This lever sits inside a toy robot's leg and turns a push at the hip into a backward kick of a small wheel. We need 400,000 a year.

Origin: pivot axis, mid-thickness; y rearward, z up, in mm.
- Pivot: 1.5 shaft between leg faces 4.2 apart.
- Top: passes a slot 2.1 wide. A lug pushes its rear face forward at y 8.5 to 8.8, z 21.3 to 24.1, with up to 1.3 N, for 13°.
- Rest stop: 3.7 round boss in front, at (-2.1, -5.2).
- Return spring: 3 outside, 2.5 inside, pushing forward at (1.5, -11.5).
- Fixed 1.6 pins, each with a knurl 3.1 long, rolled up to 1.7, at the end that sits in the lever: wheel (8 across, locked while kicking) at (-3.5, -27), pawl at (0.8, -22.9). Both parts start 1.75 from mid-plane, on +x in the left leg and -x in the right.
- Pawl spring: 1.6 outside, 2.35 off mid-plane at y -2, pressing up at z -17.4.

The pivot is greased; the foot runs dry.

The wheel changes sides between the legs, so I make the lever symmetrical about its mid-plane and one mould serves both. Moulded acetal slides well on the steel shaft.

The body is a flat 1.5 mm plate, which leaves 0.3 mm each side in the slot. The lug's 1.3 N gives at most 1.3 x 23/31 = 1.0 N at the tread. Some 9 mm below the pivot, 1.0 x 22 N mm on 1.5 x 2.3 mm gives about 17 MPa, which acetal carries easily.

The pivot hub is 4 mm long, to keep the thin plate upright, with a 1.7 mm bore. The two foot bosses are 3.2 mm long with 1.58 mm holes. The pins' 1.7 mm knurls bite 0.12 mm into them, on the diameter, so the pins press in and stay; the plain 1.6 mm shank alone would grip by only 0.02 mm, which acetal soon gives up.

A tongue 1.8 mm long enters the return spring and holds it. The pawl spring bears in a cross channel 2.1 mm wide and 6.4 mm long. It runs out to both sides, so the spring finds its seat in either leg.

CAD program (CadQuery, mm):

```python
"""Leg lever. Flat lever about its pivot; the same piece serves both legs."""

import math
import cadquery as cq

PLAY = 0.2
PIN_GRIP = 0.02
BOSS_D = 3.7
AXLE_D = 1.5
RIVET_D = 1.6
LEG_SCREWS = [(16.5, -22.8, 3.9), (15.2, -7.6, 25.8), (17.5, 13.4, 10.3)]  # x where the bosses meet, y, z
LEVER_X, LEVER_T, LEVER_HUB_L, LEVER_FOOT_L = 12.3, 1.5, 4, 3.2
LEVER_PIVOT = (-5.5, 31)
LEVER_HUB_D = 4
TAB_TOP = 2.8
FRONT_WHEEL_AT = (-9, 4)
PAWL_AT = (-4.7, 8.1)
PAWL_SPRING_Y = -7.5
PAWL_SPRING_Z = (9.1, 13.6)
PAWL_SEAT_L = 6.4
PAWL_SEAT = [(0, 0), (1.05, 0), (1.05, -0.6), (1.75, -0.6), (1.75, 1.1, 0.4), (0, 1.1)]  # half outline of the channel across the lever
SPRING_Z = 19.5
SPRING_Y = (-4, 5.3)
WAIST_AT, LEAN = (0, 0.4, 52), 6
LUG_ANGLE = 14


def tan(degrees):
    return math.tan(math.radians(degrees))


def shifted(corners, a, b=0):
    return [(c[0] + a, c[1] + b, *c[2:]) for c in corners]


def outline(corners):
    """A closed wire of lines and corner arcs through (y, z) or (y, z, radius) corners."""
    ring, runs = [cq.Vector(c[0], c[1], 0) for c in corners], []
    for k, corner in enumerate(corners):
        p = ring[k]
        if len(corner) < 3:
            runs.append([p])
            continue
        a, b = ring[k - 1] - p, ring[(k + 1) % len(ring)] - p
        half = a.getAngle(b) / 2
        r = min(corner[2], 0.49 * min(a.Length, b.Length) * math.tan(half))
        u, v = a.normalized(), b.normalized()
        reach = r / math.tan(half)
        runs.append([p + u * reach, p + (u + v).normalized() * (r / math.sin(half) - r), p + v * reach])
    start = runs[-1][-1]
    wire = cq.Workplane("YZ").moveTo(start.x, start.y)
    for run in runs:
        wire = wire.lineTo(run[0].x, run[0].y)
        if len(run) == 3:
            wire = wire.threePointArc((run[1].x, run[1].y), (run[2].x, run[2].y))
    return wire.close()


def in_waist(y, z):
    """The (y, z) of a point that is given in the waist's frame."""
    c, s = math.cos(math.radians(LEAN)), math.sin(math.radians(LEAN))
    return WAIST_AT[1] + y * c - z * s, WAIST_AT[2] + y * s + z * c


tab_rear = (LEVER_X - LEVER_T / 2) * tan(LUG_ANGLE)
tab = [in_waist(y, z) for y, z in ((tab_rear, 0), (tab_rear, TAB_TOP), (tab_rear - 2.6, TAB_TOP))]
stop_y = LEG_SCREWS[1][1] + BOSS_D / 2 + 0.03
(wheel_y, wheel_z), (pawl_y, pawl_z), seat_y = FRONT_WHEEL_AT, PAWL_AT, SPRING_Y[0]
front = [(-0.6, 39, 3), (-5.2, 32.4), (-6.6, 29.6), (stop_y, 28, 1), (stop_y, 23.5, 4), (PAWL_SPRING_Y - 1.2, PAWL_SPRING_Z[1] + 0.5), (wheel_y - 1.4, wheel_z + 1)]
spring_seat = shifted([(0, -2), (0, -0.9), (1.8, -0.7, 0.3), (1.8, 0.7, 0.3), (0, 0.9), (0, 2)], seat_y, SPRING_Z)
rear = [(wheel_y, wheel_z - 1.2), (pawl_y + 1.2, pawl_z - 0.6), (pawl_y - 0.8, 12, 4), *spring_seat, (-2.7, 25, 4), (-2.6, 31, 2), (1.7, 38, 4)]

plate = [tab[0], (*tab[1], 0.3), (*tab[2], 0.3), *front, *rear]
lever = outline(shifted(plate, -LEVER_PIVOT[0], -LEVER_PIVOT[1])).extrude(LEVER_T / 2, both=True)

half_seat = PAWL_SEAT[1:-1]
pawl_seat = half_seat + [(-c[0], *c[1:]) for c in reversed(half_seat)]
lever = lever.union(
    outline(shifted(pawl_seat, PAWL_SPRING_Y - LEVER_PIVOT[0], PAWL_SPRING_Z[1] - LEVER_PIVOT[1]))
    .extrude(PAWL_SEAT_L / 2, both=True)
)

lead = 0.2
pin_seats = [(at, LEVER_FOOT_L, BOSS_D, RIVET_D - PIN_GRIP) for at in (FRONT_WHEEL_AT, PAWL_AT)]
for (y, z), length, d, hole in [(LEVER_PIVOT, LEVER_HUB_L, LEVER_HUB_D, AXLE_D + PLAY), *pin_seats]:
    centre = (0, y - LEVER_PIVOT[0], z - LEVER_PIVOT[1])
    boss = cq.Workplane("YZ", origin=centre).circle(d / 2).extrude(length / 2, both=True)
    # bore with both mouths chamfered
    end, r = length / 2, hole / 2
    bore = (
        cq.Workplane("XY", origin=centre)
        .polyline([(-end, 0), (-end, r + lead), (-end + lead, r), (end - lead, r), (end, r + lead), (end, 0)])
        .close()
        .revolve(360, (0, 0, 0), (1, 0, 0))
    )
    lever = lever.union(boss).cut(bore)

result = lever
```
